An upright gearmotor turns a rover's arm turret through a toothed belt, and this part holds the motor. With the turret's axis and the part's underside as datum, the motor's centre is 102 mm out. It is 26 mm in diameter, weighs 0.21 kg and stands on top with its shaft down, with a 13 mm pilot and three M3 threads on a 20 mm circle. The belt runs 6 mm below the underside and pulls toward the axis with up to 60 N. Support comes from an M4 post 70 mm out, level with the underside, and from a slot, 4.3 mm high and 52 mm wide over its round ends, in the turret's round housing. The housing is 82 mm outside and 64 mm inside, and the slot reaches in to 24 mm from the axis. The motor must shift 3 mm along the belt to tension it. Two a year.

Everything it meets lies in one plane, so a flat plate will do: 4 mm 6061, laser-cut and drilled, with no bends.

The tail is 48 mm wide and slides into the housing's slot with 0.3 mm of play in height. It is caught in the wall on both sides of the axis, so it can't tip. Its square edges meet the slot's round ends after 0.8 mm, so it can swing only about 1° round the post while the screw is loose, and one screw is enough. That screw goes through a 4.5 mm slot with 3 mm of travel. To tension the belt, I loosen it, pull the motor outward and tighten it again; the tail ends at 27 mm and has room to move inward.

From the housing the plate narrows to a round nose of 14 mm radius, 1 mm more than the motor's. The motor's pilot sits in a 13.3 mm hole. Two 2.5 mm holes near the housing stay empty.

CAD program (CadQuery, mm):

```python
"""Yaw bracket."""

import cadquery as cq

CLEAR = {3: 3.4, 4: 4.5, 5: 5.5, 10: 10.5}
SPARE_HOLE = 2.5  # tap drill of the holes that stay empty
MOTOR_D = 26
MOTOR_PILOT = 13
MOTOR_CIRCLE = 20
YAW_TAKE_UP = 3
YAW_BELT = 102
YAW_D = 82
BRACKET_T = 4
BRACKET_W = 48
BRACKET_POST_AT = (70, 0)
BRACKET_SPARE_HOLES = [(54, -11), (54, 11)]
BRACKET_IN = 27

wide, nose = BRACKET_W / 2, MOTOR_D / 2 + 1

bracket = (
    cq.Workplane("XY")
    .polyline([
        (BRACKET_IN, -wide),
        (YAW_D / 2, -wide),
        (YAW_BELT, -nose),
        (YAW_BELT, nose),
        (YAW_D / 2, wide),
        (BRACKET_IN, wide),
    ])
    .close()
    .extrude(BRACKET_T)
)
bracket = bracket.edges("|Z").edges("<<X[1]").fillet(20)
bracket = bracket.edges("|Z").edges("<X").fillet(1)
bracket = bracket.union(
    cq.Workplane("XY").moveTo(YAW_BELT, 0).circle(nose).extrude(BRACKET_T)
)

# motor seat
bracket = (
    bracket.faces(">Z")
    .workplane(origin=(YAW_BELT, 0, BRACKET_T))
    .hole(MOTOR_PILOT + 0.3)
)
bracket = (
    bracket.faces(">Z")
    .workplane(origin=(YAW_BELT, 0, BRACKET_T))
    .polarArray(MOTOR_CIRCLE / 2, 90, 360, 3)
    .hole(CLEAR[3])
)

# post slot and spare holes
bracket = (
    bracket.faces(">Z")
    .workplane(origin=(0, 0, BRACKET_T))
    .pushPoints([BRACKET_POST_AT])
    .slot2D(YAW_TAKE_UP + CLEAR[4], CLEAR[4])
    .cutThruAll()
)
bracket = (
    bracket.faces(">Z")
    .workplane(origin=(0, 0, BRACKET_T))
    .pushPoints(BRACKET_SPARE_HOLES)
    .hole(SPARE_HOLE)
)

result = bracket
```
